Along each side of a farm robot, this strip fixes a removable hood to the deck and closes the gap below it. Heights are from the deck's top, lengths from the middle axle. The hood's side ends at deck level and runs from 462 mm ahead to 79 mm behind; from there a fixed cover continues in the same plane, and its own strip begins 245 mm behind. The deck's 31 mm deep lip lies 6.5 mm inside the panels' inner faces. It has M6 nuts 19 mm down, at 430 and 215 mm ahead, at the axle, and 215 mm behind. The hood's sides are 1.5 mm thick and bring down 785 N, half of it on each side. A track runs 44 mm below the deck. Mud and rain reach the strip; 200 a year are needed.

The panel and the deck's lip lie in two planes, so the strip is joggled by 5 mm: its top lies flat inside the hood and its foot flat on the lip. It is laser-cut and bent from 1.5 mm DC01, which spot-welds to the hood and takes the same paint.

It is 701 mm long. The rear part runs on loose behind the fixed cover, closes the gap there and slides out when the hood moves forward. The top rises 18 mm for the welds. The foot hangs 27 mm down, which leaves 4 mm of metal below the screw holes and stays 17 mm above the track.

Four 7.5 mm holes give the M6 screws 0.75 mm each way to set the seam. Shared evenly, the load is about 98 N a screw. Thanks to the joggle, button heads stay behind the hood's outer face.

CAD program (FreeCAD, mm):

```python
"""Hood sill. Origin: deck level on the hood's inner face, halfway along the strip, which is 107.5 mm ahead of the middle axle."""

import math

import FreeCAD as App
import Part
from FreeCAD import Vector

SKIN = 1.5
SILL_UP, SILL_DOWN, SILL_STEP, SILL_KNEE = 18, 27, 5, 8
SILL_SCREW_Z, SILL_HOLE = -19, 7.5  # the holes leave room to set the seam
SILL_FRONT = -458
SILL_SPLIT = 244
HOOD_SILL = (SILL_FRONT, SILL_SPLIT - 1, 4, 215)  # from, to, screws, their spacing


def in_row(count, step):
    return [(k - (count - 1) / 2) * step for k in range(count)]


def rounded(corners, radii):
    """Face inside a closed outline. A corner with radius 0 stays sharp."""
    arcs, ends = [], []
    for k, (p, radius) in enumerate(zip(corners, radii)):
        if radius == 0:
            arcs.append(None)
            ends.append((p, p))
            continue
        u = (corners[k - 1] - p).normalize()
        v = (corners[(k + 1) % len(corners)] - p).normalize()
        half = u.getAngle(v) / 2
        reach = radius / math.tan(half)
        first, last = p + u * reach, p + v * reach
        middle = p + (u + v).normalize() * (radius / math.sin(half) - radius)
        arcs.append(Part.Arc(first, middle, last).toShape())
        ends.append((first, last))
    edges = []
    for k, arc in enumerate(arcs):
        if arc:
            edges.append(arc)
        edges.append(Part.LineSegment(ends[k][1], ends[(k + 1) % len(ends)][0]).toShape())
    return Part.Face(Part.Wire(edges))


def folded(line, thickness, radius, y):
    """Section of a folded sheet. One face follows the line, and the metal lies to its left."""
    points = [Vector(px, y, pz) for px, pz in line]
    ways = [(b - a).normalize() for a, b in zip(points, points[1:])]
    lefts = [Vector(-way.z, 0, way.x) for way in ways]
    other = [p + (a + b) * (thickness / (1 + a.dot(b))) for p, a, b in zip(points, [lefts[0], *lefts], [*lefts, lefts[-1]])]
    near, far = [0], [0]
    for a, b in zip(ways, ways[1:]):
        outer, inner = radius + thickness, radius
        turns_left = a.x * b.z - a.z * b.x > 0
        near.append(outer if turns_left else inner)
        far.append(inner if turns_left else outer)
    near.append(0)
    far.append(0)
    return rounded([*points, *reversed(other)], [*near, *reversed(far)])


def sill(start, end, count, step):
    """A joggled strip: its top is spot-welded inside the side, its foot is screwed to the deck's lip."""
    line = [(-SILL_STEP, -SILL_DOWN), (-SILL_STEP, -SILL_KNEE), (0, -1), (0, SILL_UP)]
    strip = folded(line, SKIN, SKIN, (start - end) / 2).extrude(Vector(0, end - start, 0))
    holes = [
        Part.makeCylinder(SILL_HOLE / 2, 2 * SILL_STEP, Vector(0, y, SILL_SCREW_Z), Vector(-1, 0, 0))
        for y in in_row(count, step)
    ]
    return strip.cut(holes)


result = sill(*HOOD_SILL)
Part.show(result)
```
